- Brings light from six lamps on a baseboard up to the top of a row of six drives.
- Datum: x from the row's middle, z from the enclosure's underside.
- Lamps: on the board's top at z 10, up to 2 mm high, at x ±14.25, ±42.75 and ±71.25. Light must show at z 172.
- Room: for six of the ten, a slot 1.68 mm wide between two perforated steel walls, open above. The other four, behind the first and last rows, have such a wall in front only.
- Side walls: faces 171.2 to 171.3 mm apart, each with a window 2 mm wide from z 85.7 to 93.3.
- Air openings to keep clear: z 54.5 to 80, 99 to 124.5 and 143.5 to 162. Solid lands 6.5 mm wide stand at each lamp's x, and 2 mm wide at the ends.
- Fitted from above without tools; must not rise afterwards.
- Flame-retardant; air up to 55 °C.
- Ten per enclosure: 40,000 a year.

Six loose rods would be slow to fit, so I join them in one flat frame of clear PC, 1.3 mm thick for the 1.68 mm slot, in a grade that is V0 at that thickness. A frame of 1.6 mm is too tight: two sheets and a moulding that are each 0.05 mm over take up 0.15 mm, and it leaves only 0.08 mm, so it can be 0.07 mm too thick to go in. At 1.3 mm there is 0.38 mm, of which 0.23 mm stays free even then. Each pipe is 3 mm wide and stays on its solid land. It starts 2 mm above the board, level with the top of the tallest lamp allowed.

Two cross-bars, 9 mm high at z 45 and 134, tie the pipes together where the walls have no air openings. The price is that some light can leak along them to a neighbour, which needs a test.

Side strips 2 mm wide stand on the board and set the height. Each has a barb at z 89.5, midway between the bars, where about 80 mm of strip is free to bow. The barb reaches 0.6 mm into its window, and the bow strains the strip by only 12 x 0.6 x 2 / 80² = 0.2%. Its ramp faces down, and its flat top stops the frame after a rise of 0.8 mm, the play in the window's height. Behind the first and last rows, the barbs also keep the frame from falling back.

The flat shape suits a polished two-plate mould.

CAD program (FreeCAD, mm):

```python
"""Light pipe. Six pipes in a frame, behind each row of drives. It is pushed down until it stands on the baseboard, and its barbs snap into the side walls."""

import FreeCAD as App
import Part
from FreeCAD import Vector

DECK = 172
PITCH = 28.5
LANES = 6
BARB = 0.6
CAGE_W = LANES * PITCH
LANE_X = [(k - (LANES - 1) / 2) * PITCH for k in range(LANES)]
TABS_Z = (45, 134)
TAB_H = 6
PIPE_T = 1.3  # leaves 0.38 in the slot for the tolerances of two walls and the frame
GUIDES_Z = (45, 89.5, 134)
BOARD_Z = 8
BOARD_T = 2
BOARD_TOP = BOARD_Z + BOARD_T

edge, z = CAGE_W / 2 - 0.1, GUIDES_Z[1]

outline = [
    (edge - 2, BOARD_TOP),
    (edge, BOARD_TOP),
    (edge, z - TAB_H / 2),
    (edge + 0.2 + BARB, z + TAB_H / 2 - 1),
    (edge + 0.2 + BARB, z + TAB_H / 2),
    (edge, z + TAB_H / 2),
    (edge, TABS_Z[1]),
    (edge - 2, TABS_Z[1]),
]
points = [Vector(px, 0, pz) for px, pz in outline]
rail = Part.Face(Part.makePolygon(points + points[:1])).extrude(Vector(0, PIPE_T, 0))
rails = [rail, rail.mirror(Vector(0, 0, 0), Vector(1, 0, 0))]
pipes = [
    Part.makeBox(3, PIPE_T, DECK - BOARD_TOP - 2, Vector(x - 3 / 2, 0, BOARD_TOP + 2))
    for x in LANE_X
]
bars = [
    Part.makeBox(2 * edge, PIPE_T, TAB_H + 3, Vector(-edge, 0, z - (TAB_H + 3) / 2))
    for z in TABS_Z
]

result = bars[0].multiFuse(bars[1:] + rails + pipes).removeSplitter()
Part.show(result)
```
